Background: on a wheelchair lift, a cam that works the limit switches turns with the pin at the foot of the left cylinder. The cam has to sit out in front of a panel, away from the pin's end.

Requirements, measured from the pin's end face:

- the cam's back face is 12 mm out;
- the pin is 20 mm in diameter and turns in a 23 mm bush set in a 40 mm boss, whose face is 1 mm behind the pin's end;
- the pin has no other keeper at this end and must not slide out;
- the panel lies between 6 and 9 mm out and has a 36 mm hole round the axis;
- one M6 screw on the axis clamps everything to the pin;
- a 3 mm spring pin, 6.5 mm off the axis, passes through to key the cam to the pin.

Damp; light load; 2,000 a year.

One plain ring can do two jobs here: hold the cam 12 mm out and keep the pin in its bush. For the second job it must be wider than the 23 mm bush, and for the panel narrower than 36 mm. At 32 mm it overlaps the boss by 4.5 mm all round and clears the panel's hole by 2 mm.

The 1 mm between boss and pin end stays as end play, so tightening the screw clamps ring and pin together and does not lock the pin to the tower.

It is turned from S235 bar with a 6.4 mm bore for the screw, and zinc plated. The key's 3 mm hole is drilled right through at 6.5 mm from the axis. Cam, ring and spring pin are pressed together on the bench, and the key's free end then finds its hole in the pin.

The part in CadQuery (millimetres):

```python
"""Cam spacer."""

import cadquery as cq

STANDOFF = 12
TIMER_KEY = 6.5
KEY_D = 3

result = (
    cq.Workplane("XY")
    .circle(32 / 2)
    .circle(6.4 / 2)
    .extrude(STANDOFF)
    .faces(">Z")
    .workplane(origin=(0, 0, STANDOFF))
    .pushPoints([(TIMER_KEY, 0)])
    .hole(KEY_D)
)
```
